A solenoid valve's pilot housing and guide tube are held to the valve body by this one part, which lies between housing and coil.

Requirements, with y across and z up from the tube's axis:
- The 8 mm tube passes through. Its 12 mm hexagon flange lies flush in the housing and must be held down.
- Two M2.5 countersunk screws, heads 4.7 mm, at (6.4, 8.6) and (-6.4, -8.6). Heads must not stand proud, as the coil lies flat on this face.
- The coil must not turn. Its face has two holes, 2.9 mm wide and 0.8 mm deep, at (-5.4, 6.6) and (5.4, -6.6).
- Air pushes the housing off with 230 N at proof pressure.
- The valve is 18 mm wide and 27 mm high here.
- 200,000 a year.

Two screws on a diagonal make this a short beam, 21.4 mm between supports, with the tube hole in its middle. Between hole, pips and edges about 9 mm of width is left. If all 230 N acted at the centre, a 2 mm plate would see about 200 MPa, near yield, though the stiff housing takes part straight to the screws. At 1.5 mm it would be 360 MPa, so I take 2 mm DC01.

The outline is 17.8 x 26.6 mm, just inside the valve's section, with an 8.1 mm hole for the tube.

To key the coil, two 2.5 mm pips are half-sheared 0.7 mm out of the plate. They cost no extra piece and stay short of the holes' 0.8 mm floor. Press tools pierce, half-shear and blank it. The screw holes lie close to the edge, where piercing would bulge it, so they are drilled and countersunk afterwards.

CAD program (build123d, mm):

```python
"""Clamp plate. Lies flat with x upward in the valve; two half-sheared pips keep the coil from turning."""

from build123d import *

PLATE_SCREWS = [(6.4 * s, 8.6 * s) for s in (1, -1)]  # y, z from the tube's axis
SCREW_HOLE = 2.7
PLATE_T, PLATE_W, PLATE_H, PLATE_R = 2, 17.8, 26.6, 1.5
TUBE_HOLE, SINK_D, PIP_D, PIP_H = 8.1, 5.5, 2.5, 0.7
PIPS = [(-5.4 * s, 6.6 * s) for s in (1, -1)]
UP = (Align.CENTER, Align.CENTER, Align.MIN)
CUT = Mode.SUBTRACT

with BuildPart() as p:
    with BuildSketch():
        RectangleRounded(PLATE_H, PLATE_W, PLATE_R)
        Circle(TUBE_HOLE / 2, mode=CUT)
    extrude(amount=PLATE_T)
    with Locations([(z, y, PLATE_T) for y, z in PLATE_SCREWS]):
        CounterSinkHole(SCREW_HOLE / 2, SINK_D / 2, counter_sink_angle=90)
    with Locations([(z, y) for y, z in PIPS]):
        Cylinder(PIP_D / 2, PLATE_T + PIP_H, align=UP)
        Cylinder(PIP_D / 2, PIP_H, align=UP, mode=CUT)

result = p.part
```
